Datum: desk level under the neck's turning axis; x to the robot's right, y forward, z up, in mm.
- Closes the upper back and rear shoulders of a desk robot's torso. Two a year.
- The body's common outer surface runs down the middle of the back through y = -51 at z = 201, -60 at z = 160 and -62 at z = 105. The carrying structure lies 2.8 under it.
- The structure offers M2 threads in flat bosses, 2.5 under the surface, at about (±73,-32,120) and (±57,0,205).
- The lower back cover ends at z = 101 in the middle and rises to 109.5 at the sides. The chest cover ends at y = 5.3 on the shoulders.
- A 4 W computer stands behind it from z = 83 to 168 and needs air.
- People may grip it to lift the 1.25 kg robot. Indoors, up to 25 °C.

This is a visible, curved skin with little load, wanted twice a year. I print it in white PLA, upright, so that the layer lines run level across the back.

The wall is 2 mm, which leaves 0.8 mm to the structure for print errors. At each of the four bosses a 5.6 mm pad reaches down to the boss, so a tightened screw does not bend the wall. The counterbore leaves 1.3 mm of plastic under the screw's head. Lifting 1.25 kg is 12 N, or about 3 N a screw.

A slot 111 mm long at z = 151 lies in front of the computer and lets its warm air out. It is 2.6 mm high, and 5.5 mm over the middle 66 mm; its outer lips are rounded by 0.5 mm.

On the shoulders the cover stops at y = 4.7, for a 0.6 mm seam with the chest cover. A raised ring, 31 mm across with a blind 18 mm bore, stands on each shoulder and blends into the skin.

The model, in build123d:

```python
"""Upper back cover."""

import math
from functools import cache
from build123d import *

WALL = 2
EDGE_R, LIP_R = 0.8, 0.5  # round the covers' edges (not this one's, which stay sharp), and the lips of their slots
HEAD_SEAT = 1.2  # floor of the screw heads' counterbores
BOSS_SEAT = 2.5  # where a cover's pad meets the structure's boss
PAD_D = 5.6
CLEARANCE = {2: 2.4, 2.5: 2.9, 3: 3.4}
COUNTERBORE = {2: 4.3, 3: 6.2}
TORSO_ROWS = [
    (-14, 53, 44, 3.8, -8, 52.5, -39, 47, -42, 41, -47, -52),
    (2, 61, 53, 3.6, -8, 60.5, -37, 53.5, -41, 47, -48, -54),
    (18, 69, 61, 3.4, -8, 68.5, -32, 57, -39.5, 49, -49.5, -56),
    (34, 77, 66, 3.1, -8, 76.5, -27.5, 60, -38, 51, -51, -58),
    (50, 84, 70, 2.8, -7, 84, -25, 62.5, -37.5, 53.5, -52.5, -60),
    (64, 86.5, 74, 2.9, -5, 86.5, -24.5, 64.5, -37, 55.5, -53.5, -61),
    (80, 85.5, 78, 3, 1, 85, -25.5, 66, -36.5, 57.5, -54, -62),
    (98, 84, 80.5, 3.3, 9, 83, -27, 67.5, -36, 59, -54, -62),
    (118, 83.5, 79.5, 3.3, 13, 82, -28, 68.5, -35, 59.5, -54, -62),
    (140, 83, 75.5, 3.3, 13, 81, -27, 70.5, -34, 59, -54, -61.5),
    (160, 81.5, 67, 3.1, 11, 78.5, -24, 71.5, -32, 58.5, -53, -60),
    (176, 78.5, 58, 2.7, 8, 76, -19, 70, -32, 58, -51, -57.5),
    (189, 73.5, 47, 2.3, 5, 70.5, -16, 65, -32, 55, -48.5, -54.5),
    (201, 60.5, 36.5, 1.8, 2, 57.5, -16, 54, -32, 48, -45.5, -51),
    (211, 50, 26.5, 1.9, -1, 48, -17, 46.5, -32, 42, -43.5, -48),
    (220, 42.5, 16.5, 2.3, -6, 41.5, -20, 40.5, -32, 36.5, -41.5, -45),
    (227, 36.5, 8, 2.7, -11, 36, -22, 35, -31, 31, -39.5, -42.5)]
CREASES = {1: 5, 2: 2, 3: 3}  # how softly the panel's edge, the bevel's foot and the flange's corner turn
UPPER_BACK_LINE = [(0, -62, 105), (30, -60, 105.2), (59.5, -54, 105.4, 3), (68.3, -36, 108.8, 3), (77.8, -30, 115.5, 3), (77.4, -29, 140, 2),
                   (74, -31, 143.3, 2), (73.3, -29, 171, 2), (75.5, -22, 172.5, 2), (73.5, -14, 185), (74, 0, 190), (73.5, 13, 188, 2), (60, 13, 202), (41, 13, 217, 2), (42, 2, 219), (42.5, -15, 219.5),
                   (40, -34, 219.5), (33, -42, 219), (21, -44, 218.5, 4), (13, -46, 214), (0, -47, 212.2)]
CHEST_SCREWS = [(0, 79, 86.5), (44.5, 63, 161.5), (56, 13, 205)]
BELLY_SCREWS = [(60.5, 68.5, 130), (53.5, 57, 35.5)]
UPPER_BACK_SCREWS = [(73.3, -32.5, 120), (57, -0.5, 205)]
LOWER_BACK_SCREWS = [(73.3, -33, 100.5)]
UPPER_SLOT = (150.7, 111, 2.6, 66, 5.5)
SHOULDER_SEAM_Y, SHOULDER_SEAM = 5, 0.6
SEAM_SLOT = (103.7, 55, 5)  # where the seam widens: z, length, height
RING_AT, RING_AXIS = (60.5, -29, 207.5), (0.74, -0.2, 0.64)
RING_D, RING_BORE, RING_HEIGHT, RING_EDGE, RING_BLEND = 31, 18, 19, 3, 1.2
UP = (Align.CENTER, Align.CENTER, Align.MIN)
DOWN = (Align.CENTER, Align.CENTER, Align.MAX)


def faired(rows, steps):
    """More rows between the given ones, on a smooth curve through them."""
    poles = list(rows)
    for _ in range(20):
        for i in range(1, len(rows) - 1):
            poles[i] = [(6 * v - a - b) / 4 for v, a, b in zip(rows[i], poles[i - 1], poles[i + 1])]
    return [[(1 - t) * a + t * b + t * (1 - t) * ((2 - t) * (p - a) + (1 + t) * (q - b)) for a, b, p, q in zip(rows[i], rows[i + 1], poles[i], poles[i + 1])]
            for i in range(len(rows) - 1) for t in (k / steps for k in range(steps))] + [rows[-1]]


def quadrant(z, half, end, fullness, mid, count):
    """Points of a quarter section, from the widest line round to the centre plane."""
    swell = 3 / (2 + math.cos(math.pi / 2 / count))
    turns = [(math.cos(k * math.pi / 2 / count), math.sin(k * math.pi / 2 / count)) for k in range(count + 1)]
    return [Vector(half * c * r, mid + (end - mid) * s * r, z) for c, s in turns for r in [swell * (abs(c) ** fullness + s ** fullness) ** (-1 / fullness)]]


def both_sides(half):
    """A closed ring from its right half, which starts and ends on the centre plane."""
    return [*half, *((-x, *rest) for x, *rest in map(tuple, half[-2:0:-1]))]


def closed_curve(points, corners):
    """A smooth closed curve along the points, which turns tightly at the corners {index: rounding}."""
    poles = []
    for i, p in enumerate(points):
        before, after = (p + (q - p) * min(corners.get(i, 0) / (q - p).length, 0.35) for q in (points[i - 1], points[(i + 1) % len(points)]))
        poles += [before, p, after] if i in corners else [p]
    return Wire([Edge.make_bspline(poles, range(len(poles) + 1), 3, periodic=True)])


def lofted(rings, depth, corners=None):
    """The solid through the rings of points, its surface moved inward by depth (a size, or a function of the point)."""
    sections = []
    for k, ring in enumerate(rings):
        below, above, moved = rings[max(k - 1, 0)], rings[min(k + 1, len(rings) - 1)], []
        for i, p in enumerate(ring):
            along = (p - ring[i - 1]).normalized() + (ring[(i + 1) % len(ring)] - p).normalized()
            moved.append(p - along.cross(above[i] - below[i]).normalized() * (depth(p) if callable(depth) else depth) * 2 / along.length)
        if k in (0, len(rings) - 1):
            level = sum(p.Z for p in moved) / len(moved)
            moved = [Vector(p.X, p.Y, level) for p in moved]
        sections.append(closed_curve(moved, corners or {}))
    return Solid.make_loft(sections)


@cache
def torso_skin(depth=0):
    rings = []
    for z, half, front, fullness, mid, x3, y3, x2, y2, x1, y1, back in faired(TORSO_ROWS, 2):
        rear = [(0, back, z), (x1 / 2, back + (y1 - back) / 5, z), (x1, y1, z), (x2, y2, z), (x3, y3, z)]
        rings.append([Vector(p) for p in both_sides(rear + quadrant(z, half, front, fullness, mid, 7))])
    return lofted(rings, depth, {i: r for k, r in CREASES.items() for i in (k + 1, len(rings[0]) - k - 1)})


def wedge(line, apex, axis, reach=170):
    """All that lies within a cover's outline as seen from a point inside the body, so that the cover's edge stands square to its skin."""
    apex, axis, points = Vector(apex), Vector(axis).normalized(), [Vector(p[:3]) for p in line]

    def leg(i, j):
        j %= len(line)
        own, other = (min(line[k][3] / (points[j] - points[i]).length, 0.5) if len(line[k]) > 3 else None for k in (i, j))
        return points[i] + (points[j] - points[i]) * (own or 1 - (other or 0.5))

    def far(*poles):
        depths = [(p - apex).dot(axis) / reach for p in poles]
        poles = [apex + (p - apex) / depth for p, depth in zip(poles, depths)]
        return Edge.make_bezier(*poles, weights=depths) if len(poles) > 2 else Edge.make_line(*poles)

    edges = []
    for i, p in enumerate(points):
        end, start = leg(i, i + 1), leg((i + 1) % len(line), i)
        edges += [far(leg(i, i - 1), p, end)] + ([far(end, start)] if (end - start).length > 0.001 else [])
    return Solid.make_loft([Vertex(apex), Wire(edges)], ruled=True)


def cover_blank(skin, line, apex, axis, edge=EDGE_R):
    """The solid under a cover, with the cover's outer edge rounded unless edge is 0."""
    with BuildPart() as blank:
        add(skin)
        add(wedge(line, apex, axis), mode=Mode.INTERSECT)
        flanks = [f for f in blank.faces() if any((Vector(v) - apex).length < 0.01 for v in f.vertices())]
        if edge:
            fillet([e for f in flanks for e in f.edges() if e.distance_to(apex) > 1], edge)
    return blank.part


def seat(skin, point):
    """The place on the skin nearest to the point, with z outward."""
    face = min(skin.faces(), key=lambda f: f.distance_to(point))
    at = face.closest_points(point)[0]
    return Plane(at, z_dir=face.normal_at(at)).location


def seats(skin, points, sides=(1, -1)):
    return [seat(skin, (side * x, y, z)) for x, y, z in points for side in (sides if x else (1,))]


def sunk(places, depth):
    return [place * Pos(0, 0, -depth) for place in places]


@cache
def torso_seats():
    return {name: seats(torso_skin(), points) for name, points in
            (("Chest cover", CHEST_SCREWS), ("Belly cover", BELLY_SCREWS), ("Upper back cover", UPPER_BACK_SCREWS), ("Lower back cover", LOWER_BACK_SCREWS))}


def screw_seats(places):
    """In a cover: a pad behind, a clearance hole and a counterbore for each M2 screw."""
    with Locations(*sunk(places, BOSS_SEAT)):
        Cylinder(PAD_D / 2, BOSS_SEAT - HEAD_SEAT, align=UP)
        Cylinder(CLEARANCE[2] / 2, 12, mode=Mode.SUBTRACT)
    with Locations(*sunk(places, HEAD_SEAT)):
        Cylinder(COUNTERBORE[2] / 2, 8, align=UP, mode=Mode.SUBTRACT)


def lips(cover, skin):
    """The edges in which the last feature meets the cover's outer skin."""
    return [e for e in cover.edges(Select.NEW) if skin.shell().distance_to(e @ 0.5) < 0.01]


def stepped_slot(z, length, height, middle_length, middle_height):
    with BuildSketch(Plane.XZ.offset(40)) as slot:
        with Locations((0, z)):
            if length:
                RectangleRounded(length, height, height / 3)
            RectangleRounded(middle_length, middle_height, 1.5)
    extrude(slot.sketch, 40, mode=Mode.SUBTRACT)


with BuildPart() as rings:
    with Locations(Plane(RING_AT, z_dir=RING_AXIS)):
        Cylinder(RING_D / 2, RING_HEIGHT, align=DOWN)
        Cylinder(RING_BORE / 2, RING_HEIGHT, align=DOWN, mode=Mode.SUBTRACT)
    fillet(rings.faces().sort_by(Axis(RING_AT, RING_AXIS))[-1].edges(), RING_EDGE)
    mirror(about=Plane.YZ)
with BuildPart() as cover:
    add(cover_blank(torso_skin(), both_sides(UPPER_BACK_LINE), (0, 25, 125), (0, -1, 0.5), 0))
    add(rings.part)
    fillet([e for e in lips(cover, torso_skin()) if e.length > math.pi * RING_D], RING_BLEND)
    add(torso_skin(WALL), mode=Mode.SUBTRACT)
    split(bisect_by=Plane.ZX.offset(SHOULDER_SEAM_Y - SHOULDER_SEAM / 2), keep=Keep.BOTTOM)
    stepped_slot(*UPPER_SLOT)
    fillet(lips(cover, torso_skin()), LIP_R)
    stepped_slot(SEAM_SLOT[0], 0, 0, *SEAM_SLOT[1:])
    screw_seats(torso_seats()["Upper back cover"])

result = cover.part
```
